Wires cross from a round circuit board to other parts of a robot joint. As the joint turns they tug at their plugs, so they need a hold at the board's rim.

- Board: 90 mm in diameter, 1.6 mm thick, with one 2.5 mm hole 3 mm in from the rim.
- Four loose wires with slippery PTFE insulation, two about 1.3 mm thick (AWG20) and two about 0.7 mm (AWG28), together about 2.7 mm thick, pass down beside the rim. They arrive with plugs already fitted.
- Two coax lines, 0.81 mm thick, each wear a slit silicone sleeve 2.4 mm across and 2 mm long. One goes down past the rim. The other crosses to the board's centre, about 10 mm above it.
- All lines must come out again without cutting.
- The joint's wall is 56 mm from the board's centre; 20 mm is free above the board.
- The tug is a few newtons.
- 300 a year.

Since the plugs are already on, nothing can be threaded through a closed hole. Every seat is therefore open at one side. The four wires go one at a time through a 1.1 mm slot into a 2.7 mm bore: first the two thin ones, which pass freely, then the two thick ones, which snap in. Each coax sleeve is squeezed from 2.4 mm into a 2 mm seat with a 1.4 mm mouth, which grips the line without crushing it.

The bore for the four wires only guides them. It is as wide as the bundle and doesn't squeeze it, so a tug of a few newtons would slide the wires through and still reach their plugs. So once the four wires are in, they are bound tightly with three turns of 0.5 mm lacing cord, right above the clip and with some slack left toward the plugs. The binding is about 3.7 mm across and can't pass the 2.7 mm bore, so the clip takes the tug. The wires don't slip in the cord either: pulled to 10 N, its three turns press on them with 3 × 2π × 10, or about 190 N, and even at a friction of 0.05 for PTFE that holds 9 N. If the PTFE creeps and the cord loses half its pull, nearly 5 N are left. Once the cord is untied, the wires come out again.

The coax for the board's centre sits on a small shelf, 9 to 11 mm above the board, so it leaves at the right height.

A 2.3 mm peg is bonded into the board's hole with 0.1 mm of glue all round. One round peg could turn, so a lip hangs down against the board's edge and stops it. The clip reaches about 50 mm from the board's centre and leaves nearly 6 mm to the wall.

All three seats run straight through, square to the board, so a plain two-part mould could make the clip without slides. But such a mould costs some 3000 euros, or 10 for each of the first year's 300 clips. PA12 powder printing needs no mould, and the nylon flexes enough to snap.

The model, in CadQuery:

```python
"""Large wire clip. The four bus wires go in one by one, and each coax from the side, in its sleeve. The lip lies against the board's rim, so that the clip can't turn.
The origin is on the peg's axis, at the board's top face; x points away from the board's centre, and z up from the board."""

import cadquery as cq

BOARD_T = 1.6
BOARD_D = 90
BUS_D = 2.7
WIRE_CLIP_H = 3
PEG_HOLE = 2.5
PEG_INSET = 3
WIRE_SEATS = {"bus": (5.5, 0), "port coax": (5.6, 3.8), "tube coax": (0, 4.9)}  # from its peg, outward and along the rim
CLIP_SHELF = (9, 11)  # its underside and top above the board; it holds the "tube coax", which crosses to the board's centre
GLUE_LINE = 0.1
COAX_SEAT = (2, 1.4)


def seat(d, slot, at, toward, top):
    """A wire's hole, with a slot that opens it toward +y (1) or -y (-1)."""
    height = top + BOARD_T
    return (
        cq.Workplane("XY", origin=(*at, -BOARD_T))
        .circle(d / 2)
        .extrude(height)
        .moveTo(0, 2 * toward)
        .rect(slot, 4)
        .extrude(height)
    )


clip = (
    cq.Workplane("XY", origin=(0, 0, -BOARD_T))
    .polyline([(-2, -2.6), (8.2, -2.6), (8.2, 5), (PEG_INSET + 0.1, 5), (PEG_INSET + 0.1, 2.6), (-2, 2.6)])
    .close()
    .extrude(BOARD_T + WIRE_CLIP_H)
    .edges("|Z").edges(">X and <Y").fillet(2)
    .edges("|Z and >Y").fillet(1.5)
    .edges("|Z and <X").fillet(1)
)

board = (
    cq.Workplane("XY", origin=(PEG_INSET - BOARD_D / 2, 0, -BOARD_T))
    .circle((BOARD_D + 0.1) / 2)
    .extrude(BOARD_T)
)
peg = cq.Workplane("XY", origin=(0, 0, -BOARD_T)).circle(PEG_HOLE / 2 - GLUE_LINE).extrude(BOARD_T)
clip = clip.cut(board).union(peg)

shelf = (
    cq.Workplane("YZ")
    .polyline([(-1.5, 0), (2.6, 0), (2.6, CLIP_SHELF[0]), (6.1, CLIP_SHELF[0]), (6.1, CLIP_SHELF[1]), (-1.5, CLIP_SHELF[1])])
    .close()
    .extrude(2, both=True)
    .edges("|X and <Y and >Z").fillet(2)
)
clip = clip.union(shelf)

for name in ("port coax", "tube coax"):
    clip = clip.cut(seat(*COAX_SEAT, WIRE_SEATS[name], 1, CLIP_SHELF[1]))
# only guides the wires; their binding of lacing cord, 3.7 across, rests on top and takes the tug
clip = clip.cut(seat(BUS_D, round(0.4 * BUS_D, 1), WIRE_SEATS["bus"], -1, WIRE_CLIP_H))

result = clip
```
